For seat durability tests, a dummy needs the soft back of a heavy adult, which presses and rubs on seat covers with up to 1,000 N, 25,000 times a test. Inside is a hard crowned shell, 424 mm wide, from 4 mm below the hip axis to 492 above it, and 132 mm high from the mounting plane; its widest edge lies 18 mm above that plane. Only a 260 x 435 mm rim, which starts 20 mm above the hip axis, comes down to the plane, where it is screwed to a plate. A separate seat pad cups the lower end: everything must stay above a 45 degree slope that starts 18 mm below the hip axis at the plane. About 50 a year.

The pad has to give like a body and stay put under rubbing. It is foam with its own closed skin, moulded straight over the shell, so there is no cover to wrinkle and no glue line to peel.

The outside is a waisted torso, about 500 mm wide at the shoulders and up to 170 mm deep, narrowing to some 400 at the waist. Over the shell's crown that leaves about 30 mm of foam; at the flanks of the waist it thins to about 15.

Round the rim the foam reaches back behind the shell's edge, 18 mm thick, down to the mounting plane. It thus grips the shell from behind as well as by its bond, which matters when the seat drags at the pad's edge.

Below, the foot is cut back at 45 degrees, a few millimetres clear of the seat pad's cup. The two pads look like one body and don't touch while nothing presses on them. But the foot hangs almost 120 mm below the shell with no shell behind it, and the gap is only 4 mm straight toward the mounting plane. Where a seat presses the foot in further than that, it leans and rubs on the cup, so both skins must be looked at there for wear.

The part in CadQuery (millimetres):

```python
"""Back pad. It lies on its mounting plane, z = 0; y is the height above the hip axis."""

import itertools
import math
import cadquery as cq

STOCK = 3  # machining stock on cast faces

TORSO = [  # from the hip: height, half width, depth
    (-150, 70, 55), (-120, 140, 112), (-70, 192, 152), (0, 212, 170), (75, 201, 167), (145, 197, 162),
    (235, 230, 162), (335, 249, 164), (420, 250, 146), (472, 234, 112), (502, 204, 70), (516, 162, 32),
]
TORSO_ARCH = [(1, 0), (0.93, 0.45), (0.68, 0.82), (0.33, 0.97), (0, 1)]  # half a section, in shares of width and depth
TORSO_FOOT = -14
BACK_SHELL = [(0, -22), (100, -19), (164, 8), (192, 78), (196, 172), (216, 290), (230, 412), (205, 486), (120, 507), (0, 510)]  # half outline of the shell with an allowance of SKIN round it; the foam's outside is TORSO
BACK_CROWN = [(0, 1), (0.3, 0.975), (0.56, 0.9), (0.76, 0.77), (0.9, 0.58), (0.97, 0.37), (1, 0.16)]  # share of the height, share of the outline
BACK_HEIGHT = 150
BACK_RIM = (-130, 130, 20, 455)
SKIN = 18


def both_halves(half):
    """A closed outline from its half, and the distances along it."""
    edge = half + [(-u, v) for u, v in half[-2:0:-1]]
    return edge, [0, *itertools.accumulate(math.dist(a, b) for a, b in zip(edge, edge[1:] + edge[:1]))]


def cushion(inset):
    """What lies inset under the surface of a crowned pad on z = 0."""
    edge, knots = both_halves(BACK_SHELL)
    middle = (BACK_SHELL[0][1] + BACK_SHELL[-1][1]) / 2
    wide, long = 1 - inset / max(u for u, _ in edge), 1 - inset / (BACK_SHELL[-1][1] - middle)
    sections = []
    for rise, share in BACK_CROWN:
        points = [(u * wide * share, middle + (v - middle) * long * (0.35 + 0.65 * share)) for u, v in edge]
        level = inset + rise * (BACK_HEIGHT - 2 * inset)
        sections.append(
            cq.Workplane("XY", origin=(0, 0, level))
            .spline(points, periodic=True, parameters=knots, makeWire=True)
            .val()
        )
    return cq.Workplane(obj=cq.Solid.makeLoft(sections))


def rim(taper=3):
    """The rim, narrowing from inside the cushion down through the mounting plane."""
    u0, u1, v0, v1 = BACK_RIM
    top, height = SKIN + 1, SKIN + 1 + STOCK
    corners = [cq.Vector(u, v, top) for u, v in ((u0, v0), (u1, v0), (u1, v1), (u0, v1))]
    face = cq.Face.makeFromWires(cq.Wire.makePolygon(corners, close=True))
    upper = face.fillet2D(30, face.Vertices()).outerWire()
    lower = upper.offset2D(-height * math.tan(math.radians(taper)), "intersection")[0]
    return cq.Workplane(obj=cq.Solid.makeLoft([upper, lower.translate(cq.Vector(0, 0, -height))]))


def form_outside():
    return cushion(SKIN).union(rim())


def torso_side():
    """What lies behind the back plate and above the torso's foot, seen from the side."""
    return [(TORSO_FOOT, 0), (TORSO_FOOT - 250, 250), (TORSO[-1][0] + 50, 250), (TORSO[-1][0] + 50, 0)]


def torso():
    arch = TORSO_ARCH + [(-u, z) for u, z in TORSO_ARCH[-2::-1]]
    sections = [
        cq.Workplane("XZ", origin=(0, height, -1))
        .spline([(u * width, z * depth) for u, z in arch])
        .close()
        .val()
        for height, width, depth in TORSO
    ]
    side = cq.Workplane("YZ").polyline(torso_side()).close().extrude(300, both=True)
    return cq.Workplane(obj=cq.Solid.makeLoft(sections)).intersect(side)


result = torso().cut(form_outside())
```
